Our 10 kg robot arm needs its base piece, 800 a year. It joins the first joint to the platform and lets the supply in. Heights are from the mounting plate, angles from the supply socket.

Plate: four M10 on a 190 circle, at 45° and every 90°; two 8 mm dowels on a 128 circle, at 90 and 270°. Stay within a 250 mm circle.

Joint: 140 across, above a rim at height 63. Its 133.9 disc, 8 thick, rests 6 below that rim and has twelve keyholes for M6 x 20 hexagon screws with 1.6 mm washers on a 118 circle, the first at 15°. A radial M3 screw at height 60, at 5°, locates it.

Socket: M23, body 19.8 across, flange 26 square and 2.5 thick, four M2.5 x 8 on a 28 circle. It needs 14 mm behind its seat, and plugs and slack wire lie in the middle.

Loads: up to 700 N m, tilting or twisting, in an emergency stop. Splashes and dust.

A short column on four lugs carries the moment straight from joint to bolts. It is a gravity die casting in A356, since turning it from solid would throw away the whole middle and the corners between the lugs.

The arm can tilt the foot in any direction. The worst is along a diagonal of the bolts, where one alone takes the pull: 700 N m over 190 mm is about 3.7 kN. Lugs 34 wide and 12 thick take that, with 20 mm blends into a 152 mm plinth. The foot is 220 across.

The column is 140 at the top, like the joint, and widens downward by 1.2° of draft. Its 106 mm bore leaves a 17 mm wall. That is thick because the M6 threads are cut into its top: 3 mm of metal remain between thread and bore. The bore also holds plugs and slack wire.

The socket sits at height 35 on a milled flat, 38 across, so its square flange seals on a plane instead of a cone. It lies midway between two of the M6 threads. The sole is turned first, and bore and port follow from it.

The part in FreeCAD (millimetres):

```python
"""Foot."""

import math
import FreeCAD as App
import Part
from FreeCAD import Vector

SHOULDER_HEIGHT = 163
LEAD_IN = 0.5
DRILL_POINT = 140
PITCH = {2.5: 0.45, 3: 0.5, 4: 0.7, 5: 0.8, 6: 1, 8: 1.25, 12: 1.5}
CLEARANCE = {2.5: 2.9, 3: 3.4, 4: 4.5, 5: 5.5, 6: 6.6, 8: 9, 10: 11}
CAPTIVE_WASHER = {3: (6, 0.5), 4: (8, 0.8), 6: (11, 1.6)}  # ISO 10673, small: 160 to 230 MPa on the flanks of a keyhole
X, Y, Z = Vector(1, 0, 0), Vector(0, 1, 0), Vector(0, 0, 1)


def polar(radius, angle):
    return radius * math.cos(math.radians(angle)), radius * math.sin(math.radians(angle))


def slope(angle):
    return math.tan(math.radians(angle))


class Screws:
    """Screws spaced evenly on a circle."""

    def __init__(self, count, thread, length, circle, start=0):
        self.count, self.thread, self.length = count, thread, length
        self.angles = [start + 360 * k / count for k in range(count)]
        self.spots = [polar(circle / 2, angle) for angle in self.angles]


COUPLING_START = 10

# The large joint
LARGE_D, LARGE_NOSE = 140, 88
LARGE_SPIGOT, LARGE_RECESS, LARGE_KEYHOLE_DISC = 134, 6, 8
LARGE_BAND, LARGE_RING = 9, 3  # LARGE_RING: width of the sliding ring
LARGE_COUPLING = Screws(12, 6, 20, 118, COUPLING_START)
LARGE_LOCATING = (3, 8)  # thread, length
LARGE_OUTPUT = LARGE_NOSE + LARGE_BAND + LARGE_RING  # to the rim of the next port
COUPLING_REACH = LARGE_COUPLING.length - LARGE_KEYHOLE_DISC - CAPTIVE_WASHER[LARGE_COUPLING.thread][1]

FOOT_D, FOOT_FLANGE, FOOT_BORE = 220, 12, 106  # across the lugs, their thickness
FOOT_PLINTH, FOOT_LUG, FOOT_LUG_BLEND = 152, 34, 20
FOOT_HEIGHT = SHOULDER_HEIGHT - LARGE_OUTPUT
FOOT_DRAFT, FOOT_ROOT, FOOT_ROUNDING = 1.2, 2.5, 1
FOOT_BOLTS = Screws(4, 10, 30, 190, 45)
FOOT_DOWEL, FOOT_DOWEL_CIRCLE = 8, 128
INLET_HEIGHT, INLET_SEAT, INLET_SPOT, INLET_HOLE, INLET_FLANGE = 35, 66, 38, 20, (26, 2.5)
INLET_SCREWS = Screws(4, 2.5, 8, 28, 45)
PARTING_DRAFT = 3


def side(x, z):
    """The plane that looks along +x."""
    return App.Placement(Vector(x, 0, z), App.Rotation(Y, 90))


def turned(corners):
    """A round piece from the corners (radius, height) of its half section."""
    points = [Vector(x, 0, z) for x, z in corners]
    return Part.Face(Part.makePolygon(points + points[:1])).revolve(Vector(), Z, 360)


def hole_section(d, depth, kind, counterbore):
    drill_d, drill_depth = d, depth
    if kind == "tapped":
        drill_d, drill_depth = d - PITCH[d], depth + 1.6 * PITCH[d]
    elif kind == "reamed":
        drill_d, drill_depth = d - 0.2, depth + 1
    rim = [(d / 2, 0)]
    if counterbore:
        rim = [(d / 2, -counterbore[1]), (counterbore[0] / 2, -counterbore[1]), (counterbore[0] / 2, 0)]
    floor = [(0, -depth)]
    if drill_depth > depth:
        floor = [(0, -drill_depth - drill_d / 2 / slope(DRILL_POINT / 2)), (drill_d / 2, -drill_depth), (drill_d / 2, -depth)]
    return floor + [(d / 2, -depth)] + rim + [(0, 0)]


def drill(piece, face, spots, d, depth, kind="through", counterbore=()):
    """Cuts like holes in one face, whose normal points out of the metal."""
    hole = turned(hole_section(d, depth, kind, counterbore))
    places = [face * App.Placement(Vector(x, y, 0), App.Rotation()) for x, y in spots]
    return piece.cut([hole.transformed(place.toMatrix()) for place in places])


def tapped_depth(thread, engaged):
    return round(engaged + 1.5 * PITCH[thread] + 0.3, 1)


def plinth_outline(z):
    """Outline of the plinth and its four lugs at height z, drawn in by the draft."""
    inset = z * slope(PARTING_DRAFT)
    radius, half, blend = FOOT_PLINTH / 2 - inset, FOOT_LUG / 2 - inset, FOOT_LUG_BLEND + inset
    end = (FOOT_D - FOOT_LUG) / 2
    blend_y = half + blend
    blend_x = math.sqrt((radius + blend) ** 2 - blend_y ** 2)
    bearing = math.degrees(math.atan2(blend_y, blend_x))
    foot_x, foot_y = polar(radius, bearing)
    dx, dy = polar(blend, (bearing + 180 + 270) / 2)
    mid_x, mid_y = blend_x + dx, blend_y + dy
    edges = []
    for angle in FOOT_BOLTS.angles:
        turn = App.Rotation(Z, angle)
        for points in (
            [(foot_x, -foot_y), (mid_x, -mid_y), (blend_x, -half)],
            [(blend_x, -half), (end, -half)],
            [(end, -half), (end + half, 0), (end, half)],
            [(end, half), (blend_x, half)],
            [(blend_x, half), (mid_x, mid_y), (foot_x, foot_y)],
            [(foot_x, foot_y), polar(radius, 45), polar(radius, 90 - bearing)],
        ):
            ends = [turn.multVec(Vector(x, y, z)) for x, y in points]
            curve = Part.Arc(*ends) if len(ends) == 3 else Part.LineSegment(*ends)
            edges.append(curve.toShape())
    return Part.Wire(edges)


def foot_body():
    """The column on its plinth with four lugs, as cast."""
    column = FOOT_HEIGHT - FOOT_FLANGE
    body = Part.makeLoft([plinth_outline(0), plinth_outline(FOOT_FLANGE)], True, True)
    body = body.makeFillet(FOOT_ROUNDING, [e for e in body.Edges if e.CenterOfMass.z > FOOT_FLANGE - 1e-4])
    body = body.fuse(Part.makeCone(LARGE_D / 2 + column * slope(FOOT_DRAFT), LARGE_D / 2, column, Vector(0, 0, FOOT_FLANGE)))
    root = [e for e in body.Edges if len(e.Vertexes) == 1 and abs(e.CenterOfMass.z - FOOT_FLANGE) < 1e-4]
    return body.makeFillet(FOOT_ROOT, root)


def foot_bores():
    """Diameter and height of each corner, from the sole upward."""
    seat = FOOT_HEIGHT - LARGE_RECESS
    return [(FOOT_BORE + 2 * LEAD_IN, 0), (FOOT_BORE, LEAD_IN), (FOOT_BORE, seat), (LARGE_SPIGOT, seat), (LARGE_SPIGOT, FOOT_HEIGHT - LEAD_IN), (LARGE_SPIGOT + 2 * LEAD_IN, FOOT_HEIGHT)]


piece = foot_body()
piece = piece.makeChamfer(LEAD_IN, [e for e in piece.Edges if e.CenterOfMass.z < 1e-4])
piece = piece.cut(turned([(d / 2, z) for d, z in foot_bores()] + [(0, FOOT_HEIGHT), (0, 0)]))

# Mounting and dowel holes
sole = App.Placement(Vector(), App.Rotation(X, 180))
piece = drill(piece, sole, FOOT_BOLTS.spots, CLEARANCE[FOOT_BOLTS.thread], FOOT_FLANGE)
piece = drill(piece, sole, [polar(FOOT_DOWEL_CIRCLE / 2, angle) for angle in (90, 270)], FOOT_DOWEL, 6, "reamed")

# Socket hole and threads
spot_depth = FOOT_PLINTH / 2 - INLET_SEAT
piece = drill(piece, side(INLET_SEAT + spot_depth, INLET_HEIGHT), [(0, 0)], INLET_HOLE, (FOOT_PLINTH - FOOT_BORE) / 2 + 2, counterbore=(INLET_SPOT, spot_depth))
piece = drill(piece, side(INLET_SEAT, INLET_HEIGHT), INLET_SCREWS.spots, INLET_SCREWS.thread,
              tapped_depth(INLET_SCREWS.thread, INLET_SCREWS.length - INLET_FLANGE[1]), "tapped")

# Locating hole and coupling threads, turned so that the socket lies midway between two coupling threads
rim = App.Placement(Vector(0, 0, FOOT_HEIGHT), App.Rotation(Z, 180 / LARGE_COUPLING.count - COUPLING_START))
piece = drill(piece, rim * side(LARGE_D / 2 + LEAD_IN, -LARGE_RECESS / 2), [(0, 0)], LARGE_LOCATING[0] + 0.2, (LARGE_D - LARGE_SPIGOT) / 2 + 0.5 + LEAD_IN)
seat = rim * App.Placement(Vector(0, 0, -LARGE_RECESS), App.Rotation())
piece = drill(piece, seat, LARGE_COUPLING.spots, LARGE_COUPLING.thread, tapped_depth(LARGE_COUPLING.thread, COUPLING_REACH), "tapped")

result = piece
Part.show(result)
```
